Paper offcuts collect in the hollow body of a small desk punch, and this part closes it from below until the user pulls it off with a fingernail, at about 10 N and without a tool. In mm from the floor under the sheet's corner, y rearward and z up, the body has a rebate 1.8 deep inside a 1.2 lip; its outline runs from a wavy front at y about -45, between sides at x ±41.2, to a narrow tail ending at y 16.2. Two slots, 8.4 long in y and 2 wide, pierce a 2 mm level wall whose top is at z 11.5, with their outer edges at x ±14 and centres at y -8.5; a moving screw head comes down to z 3.1 around y 8.9, and 100,000 covers are needed a year. Walls inside the body come down to z 2 and shut the offcuts off from the tail and the slots: those of a chute, 21 wide with its rear face at y 4.5, and a rib at y -14.1 that runs from the chute to both sides.

A flat plate with two clips does the whole job, so it is moulded in ABS in a straight-pull tool. The plate is 1.6 mm thick and lies 0.2 mm above the floor, so the body stands on its own lip. It has 0.2 mm of play in the rebate and passes 1.3 mm under the screw head.

It stops at y = 7. That leaves the tail open for a fingernail, right at the edge to be lifted. The offcuts are held back by the chute and the rib, which end 0.2 mm above the plate.

The clips stand back to back and catch the outer edges of the slots. Each is 6 mm wide and 1.1 mm thick, and bends over about 9.7 mm. To pass the edge it moves 0.6 mm, a strain of about 1% (1.5 × 1.1 × 0.6 / 9.7²), which ABS can take repeatedly. The barbs have 35° undersides, so a pull cams them out. The cost is a hold that a hard knock may overcome. Openings in the plate under the barbs let the mould form them without slides.

The part in OpenSCAD (millimetres):

```openscad
// Cover.

$fn = 96;

WALL = 2;
DRAFT = 1;
SIDE_X = 41.2;
SIDE_Y = -41.5;
WAVE_MIDDLE = [0, -44.4];
WAVE_TURN = [10, -45];
PLINTH_Z = 11.5;  // low rear part of the body, with the slotted wall on top
PLINTH_CORNER = 10.4;
TAIL_Y = 7.7;
TAIL_R = 8.5;
TAIL_BLEND = 115;
COVER_T = 1.6;
COVER_Z = 0.2;
COVER_PLAY = 0.2;
COVER_END = 7;
LIP_T = 1.2;
CLIP_X = 14;
CLIP_Y = -8.5;
CLIP_W = 6;
CLIP_T = 1.1;
CLIP_BARB = 0.7;
CLIP_RAMP = 35;
eps = 0.01;

// Points along an arc, without its end point.
function arc(centre, r, from, to, steps = 24) = [
    for (i = [0 : steps - 1])
        let (a = from + (to - from) * i / steps)
        centre + r * [cos(a), sin(a)]
];

module both_sides() {
    children();
    mirror([1, 0, 0]) children();
}

// The body's outline on the floor: wavy front, short sides, plinth and tail.
module footprint(inset = 0) {
    wave_drop = WAVE_MIDDLE.y - WAVE_TURN.y;
    wave_r = (pow(WAVE_TURN.x, 2) + pow(wave_drop, 2)) / (2 * wave_drop);
    wave_angle = asin(WAVE_TURN.x / wave_r);

    // front arc, tangent to the wave at its turn
    normal = [sin(wave_angle), cos(wave_angle)];
    chord = [SIDE_X, SIDE_Y] - WAVE_TURN;
    front_r = (chord * chord) / (2 * (chord * normal));
    front = WAVE_TURN + front_r * normal;

    // rounded corner between the side and the 45 degree plinth edge
    corner_y = PLINTH_CORNER - SIDE_X;
    corner_r = 2 * WALL;
    setback = corner_r * tan(22.5);

    // centre of the blend that touches the plinth edge and the tail
    across = TAIL_BLEND + (PLINTH_CORNER - TAIL_Y) / sqrt(2);
    along = sqrt(pow(TAIL_R + TAIL_BLEND, 2) - pow(across, 2));
    blend_x = (across + along) / sqrt(2);
    blend_y = TAIL_Y + (across - along) / sqrt(2);
    blend_angle = atan2(blend_y - TAIL_Y, blend_x);

    half = concat(
        arc([0, WAVE_MIDDLE.y - wave_r], wave_r, 90, 90 - wave_angle),
        arc(front, front_r, -90 - wave_angle, atan2(SIDE_Y - front.y, SIDE_X - front.x)),
        [[SIDE_X, SIDE_Y]],
        arc([SIDE_X - corner_r, corner_y - setback], corner_r, 0, 45),
        [[SIDE_X - setback / sqrt(2), corner_y + setback / sqrt(2)]],
        arc([blend_x, blend_y], TAIL_BLEND, 225, 180 + blend_angle),
        arc([0, TAIL_Y], TAIL_R, blend_angle, 90),
        [[0, TAIL_Y + TAIL_R]]
    );

    offset(delta = -inset)
        polygon(concat(
            half,
            [for (i = [len(half) - 2 : -1 : 1]) [-half[i].x, half[i].y]]
        ));
}

// The room under the barbs of the cover's clips.
module clip_reliefs() {
    rise = tan(CLIP_RAMP);
    both_sides()
        translate([CLIP_X, CLIP_Y, 0])
            rotate([90, 0, 0])
                linear_extrude(CLIP_W + 1, center = true)
                    polygon([
                        [-0.2, COVER_Z - eps],
                        [CLIP_BARB + 0.4, COVER_Z - eps],
                        [CLIP_BARB + 0.2, PLINTH_Z + (CLIP_BARB + 0.2) * rise],
                        [-0.1, PLINTH_Z - 0.1 * rise],
                    ]);
}

module plate() {
    difference() {
        translate([0, 0, COVER_Z])
            linear_extrude(COVER_T)
                footprint(LIP_T + COVER_PLAY);
        translate([-SIDE_X, COVER_END, -5])
            cube([2 * SIDE_X, 20, 10]);
    }
}

// clips, back to back, with a sloped lead-in above the barb
clip_depth = CLIP_T + CLIP_BARB + 0.2;
clip_h = PLINTH_Z + 2.4;
barb_top = PLINTH_Z + CLIP_BARB;

module lead_in() {
    translate([CLIP_X, CLIP_Y, 0])
        rotate([90, 0, 0])
            linear_extrude(2 * CLIP_W, center = true)
                polygon([
                    [CLIP_BARB, barb_top],
                    [CLIP_BARB, barb_top + 3],
                    [CLIP_BARB - 3 * tan(30), barb_top + 3],
                ]);
}

module clips() {
    narrowing = 2 * clip_h * tan(DRAFT / 2);
    both_sides()
        difference() {
            translate([CLIP_X + CLIP_BARB - clip_depth / 2, CLIP_Y, COVER_Z])
                linear_extrude(clip_h, scale = [1 - narrowing / clip_depth, 1 - narrowing / CLIP_W])
                    square([clip_depth, CLIP_W], center = true);
            lead_in();
        }
}

difference() {
    union() {
        plate();
        clips();
    }
    clip_reliefs();
}
```
